On the foot of an industrial robot, a small circuit board with an AA lithium cell keeps the joint positions while the power is off. Design its cover. We need 100 a year.

The datum is the middle of the machined seat, which is 73.6 mm in x and 123.6 in y.
- Board, cell and a 10 mm cable hole with a broken edge occupy x from -31 to 31 and y from -43 to 43. The wires loop up to 29.5 mm above the seat.
- Four M4 tapped holes lie at x ±26, y ±55.
- A flat rubber gasket, 0.85 mm thick when squeezed, lies between seat and cover.
- A stop lug on the turning part of the robot sweeps over the seat at a height of 49 mm.
- Wet granite slurry splashes it, and IP54 is wanted.
- A technician removes it to change the cell. It carries no load beyond knocks.

At 100 a year a mould isn't worth making, so the lid is laser-sintered in PA12 and painted.

The room inside is 66 x 92 mm and 30 high. That leaves 2 mm beside the board and cable hole and 3 mm at the board's ends. The lid stands on 2 mm bosses, so the ceiling is 32 mm above the seat, 2.5 mm over the wire loops. Walls and top are 3 mm thick, so the lid's top is at 35, 14 mm below the passing lug.

The screws sit outside the sealed room, on 4 mm flanges that extend 12 mm at each end. Their centres are 6 mm from the wall, which leaves space for a 7 mm head. The upper edges are rounded by 3 mm.

Along the sides the gasket is only as wide as the 3 mm wall, and no screw presses there. The 33 mm deep wall has to carry the squeeze between the ends, so the splash test should look at those two sides.

A sintered lid 122 mm long can be out of flat by 0.3 mm or more. The brief's rubber gasket is squeezed by only 0.15 mm, from 1 mm to 0.85, and can't be relied on to keep the slurry out under such a lid. I therefore ask the gasket's designer for closed-cell sponge of the same outline, 3 mm thick, with a 9.5 mm hole at each screw. Its upper face should be self-adhesive, so that the narrow sides stay under the walls when the cell is changed.

Under each screw the flange has a boss, 9 mm across and 2 mm high, that stands on the seat through the hole in the sponge. The bosses stop the squeeze at 1 mm, over three times that 0.3 mm. The M4 x 12 screws pass 4 mm of flange and 2 mm of boss, and reach 6 mm into the seat.

The part in CadQuery (millimetres):

```python
"""Battery lid. Its underside is on z = 0; the seat lies below it by the squeezed gasket, at z = -2, where the bosses end."""

import cadquery as cq

CLEARANCE = 4.5  # M4
FOAM_SET, BOSS_D = 2, 9  # the gasket is 3 mm closed-cell sponge, and a boss at each screw sets its squeeze
BATTERY_LID = (72, 98, 33)
LID_WALL = 3
BOLT_GRIP = 4 + FOAM_SET
BOLT_SPOTS = [(x, y) for x in (-26, 26) for y in (-55, 55)]


def rounded_box(width, length, height, radius):
    return (
        cq.Workplane("XY")
        .box(width, length, height, centered=(True, True, False))
        .edges("|Z")
        .fillet(radius)
    )


width, length, height = BATTERY_LID

lid = rounded_box(width, length, height, 6).faces(">Z").edges().fillet(3)
flange = rounded_box(width, length + 24, BOLT_GRIP - FOAM_SET, 6)
battery_room = rounded_box(width - 2 * LID_WALL, length - 2 * LID_WALL, height - LID_WALL, 3)

seat = cq.Workplane("XY", origin=(0, 0, -FOAM_SET)).pushPoints(BOLT_SPOTS)
bosses = seat.circle(BOSS_D / 2).extrude(FOAM_SET)
bolt_holes = seat.circle(CLEARANCE / 2).extrude(BOLT_GRIP)

result = lid.union(flange).union(bosses).cut(bolt_holes).cut(battery_room)
```
